- One of three contacts that hold a 200 × 0.725 mm silicon wafer by its rounded edge in a vacuum gripper.
- Datum: the finger's axis, with z = 0 at the wafer's mid-plane. The rim lies 4.0 mm from the axis.
- Holder above: Ø5 hole with its floor at z = 4.6, and an M2 thread beyond. An M2 × 8 countersunk screw, head Ø4.5, enters from below.
- A cover with its underside at z = 1.6 has a slot 10.6 mm wide round the finger, and must lift off past it.
- Nothing may reach below z = −1.8.
- Side load up to 6.5 N. The contact must set the wafer's height and free it after backing off 1.4 mm.
- 15 to 80 °C, no lubricant, no metal on the wafer.
- 180 a year, plus spares.

A round spool suits this contact: it needs no alignment, and a worn one is turned on its screw to a fresh place. I turn it from PEEK, which keeps the wafer insulated and away from metal.

The 90° groove centres the wafer's edge at z = 0. Its root is Ø7.7, so the rounded edge rests on both flanks and stops 0.15 mm short of the root. The lips are Ø9.5 and reach 0.75 mm over the rim. A 1.4 mm retreat therefore clears them, and the cover's slot passes with 0.55 mm a side.

The shank is 0.04 mm under its hole and stands on the hole's floor, which fixes the groove's height. Seat face, shank and groove are cut in one chucking, so they agree. The screw head is sunk 1 mm into the tip: the M2 × 8 then reaches 3 mm into the thread. The tip ends at z = −1.4.

The part in build123d (millimetres):

```python
"""Finger. A grooved spool; a worn one is turned on its screw to a fresh place.

Here z = 0 lies 1.6 mm above the wafer's mid-plane, which is the brief's z = 0.
"""

from build123d import *

SINK_D = 4.5
PLAY = 0.04
LEAD_IN = 0.2
WAFER_Z = -1.6
FINGER_D, GROOVE_D, SHANK_D, PEEK_BORE_D = 9.5, 7.7, 5, 2.2
FINGER_TIP_Z, FINGER_HEAD_Z, FINGER_SEAT_Z, FINGER_SINK = -3, -0.3, 3, 1
LOW = (Align.CENTER, Align.CENTER, Align.MIN)
HIGH = (Align.CENTER, Align.CENTER, Align.MAX)


def from_below(points, z=0):
    """Places for holes that enter at height z and run upward."""
    return Locations([Pos(p) * Pos(Z=z) * Rot(X=180) for p in points])


flank = (FINGER_D - GROOVE_D) / 2
with BuildPart() as finger:
    with Locations((0, 0, FINGER_HEAD_Z)):
        Cylinder(FINGER_D / 2, FINGER_HEAD_Z - FINGER_TIP_Z, align=HIGH)
        Cylinder((SHANK_D - PLAY) / 2, FINGER_SEAT_Z - FINGER_HEAD_Z, align=LOW)
    rims = finger.edges().filter_by(GeomType.CIRCLE).sort_by(Axis.Z)
    chamfer([rims[0], rims[-1]], LEAD_IN)
    with BuildSketch(Plane.XZ), Locations((GROOVE_D / 2, WAFER_Z)):
        Polygon((0, 0), (flank, -flank), (flank, flank), align=None)
    revolve(mode=Mode.SUBTRACT)
    with from_below([(0, 0)], FINGER_TIP_Z):
        CounterSinkHole(PEEK_BORE_D / 2, SINK_D / 2 + FINGER_SINK, counter_sink_angle=90)

result = finger.part
```
